Four of these lock a pod's door and draw it on to its seal. Datum: the part's turning axis, y; x out of the door, z toward its edge.

- The frame's pocket is 39 long (y). Its edge is at z = 7.3, its end at 11.1, and the face to bear on at x = -0.8.
- Unlatched, nothing may pass z = 6.6, nor x = -10.3.
- The rim, at z = 1.9, has two openings, 9.6 long, at y = ±13.5, and a third, 12 long, at y = 0, for the end of the arm that drives the part.
- A sliding arm drives it: a gap of 2.9, 6.4 long, at x = -6.3, moves from z = -3.5 to 3.5 to latch.
- Bearing ledges: at y = ±7.35, 1.83 below the axis; at y = ±20, 1.53 below. A panel at x = 1.7 and lugs at z = -1.7 shut in the ends.
- The last part of the turn pulls the door in by 2 mm against 11 N a tip.
- It runs dry beside wafers, so wear dust must be minimal.
- 120,000 a year.

Wear without grease decides the material: carbon-filled PEEK, injection moulded in one piece with its bearings.

A tooth 7.2 mm long, to the centre of its round end, turns the 7 mm slide into 58°. Two noses, 7 mm wide, fit the openings in the rim. They end in rounds of 1.2 mm radius, 9.1 mm from the axis in z, so latched they reach 10.3, which is 3 mm past the frame's edge. Turned back, they reach only 4.3 and lie inside the door. The rounds bear on the pocket's face; over the last 18° they draw the door in by about 2.7 mm and slide only about 0.7 mm on it.

The 11 N splits over two noses. At the barrel each sees 5.5 x 7.1/(7 x 2.3²/6) = 6 MPa, which is low for PEEK.

Journals of 3.6 mm run on the inner ledges and 3 mm trunnions on the outer ones, with 0.03 mm of room, so little of the pull is lost as play.

CAD program (build123d, mm):

```python
"""Latch tip."""

from functools import cache
from math import asin, degrees
from build123d import *

POCKET_X = 161
STROKE = 7
TIP_X = 161.8
TIP_W = 36
BARREL_D = 4
BARREL_W = 9
JOURNAL_D = 3.6
TRUNNION_D = 3
TRUNNION_L = 4
NOSE_Y, NOSE_W, NOSE_R = (TIP_W - BARREL_W) / 2, 7, 1.2
NOSE = (POCKET_X - NOSE_R - TIP_X, 9.1)    # the centre of a nose's round end, from the tip's axis
TOOTH_L = 7.2
TOOTH_T = 2.5
TOOTH_W = 6
TIP_TURN = 2 * degrees(asin(STROKE / 2 / TOOTH_L))
SIDE_VIEW = Plane.XZ    # sketches (x, z); its normal is -y


def outline(corners, grow=0):
    """A face through corners (u, v) or (u, v, radius), grown all round."""
    with BuildSketch() as sketch:
        turn = sum(a[0] * b[1] - a[1] * b[0] for a, b in zip(corners, corners[1:] + corners[:1]))
        Polygon(*[c[:2] for c in corners[::1 if turn > 0 else -1]], align=None)
        for corner in (c for c in corners if len(c) == 3):
            fillet(sketch.vertices().sort_by_distance((*corner[:2], 0))[0], corner[2])
        if grow:
            offset(amount=grow, kind=Kind.INTERSECTION)
    return sketch.face()


def both_sides(corners):
    """Corners of a half outline, followed by their mirror images in the first axis."""
    return corners + [(c[0], -c[1], *c[2:]) for c in corners[::-1]]


@cache
def make_latch_tip():
    """Built about its own axis, y, and latched. Its noses swing freely into the frame's pocket, then roll on its face and draw the door home."""
    x, z = NOSE
    with BuildPart() as part:
        with Locations(Rot(90, 0, 0)):
            Cylinder(TRUNNION_D / 2, TIP_W + 2 * TRUNNION_L)
            Cylinder(JOURNAL_D / 2, TIP_W)
            with Locations((0, 0, NOSE_Y), (0, 0, -NOSE_Y)):
                Cylinder(BARREL_D / 2, BARREL_W)
        with BuildSketch(SIDE_VIEW.offset(NOSE_Y), SIDE_VIEW.offset(-NOSE_Y)):
            add(outline([(-1.3, 0), (1.3, 0), (x + NOSE_R - 0.3, z - 2.5), (x + NOSE_R - 0.05, z - 0.2), (x - NOSE_R + 0.05, z - 0.2)]))
            with Locations(NOSE):
                Circle(NOSE_R)
        extrude(amount=NOSE_W / 2, both=True)
        # The tooth by which the arm turns it
        with BuildSketch(SIDE_VIEW.rotated((0, TIP_TURN / 2, 0))):
            add(outline(both_sides([(0, JOURNAL_D / 2 - 0.05), (-TOOTH_L, TOOTH_T / 2)])))
            with Locations((-TOOTH_L, 0)):
                Circle(TOOTH_T / 2)
        extrude(amount=TOOTH_W / 2, both=True)
    return part.part


result = make_latch_tip()
```
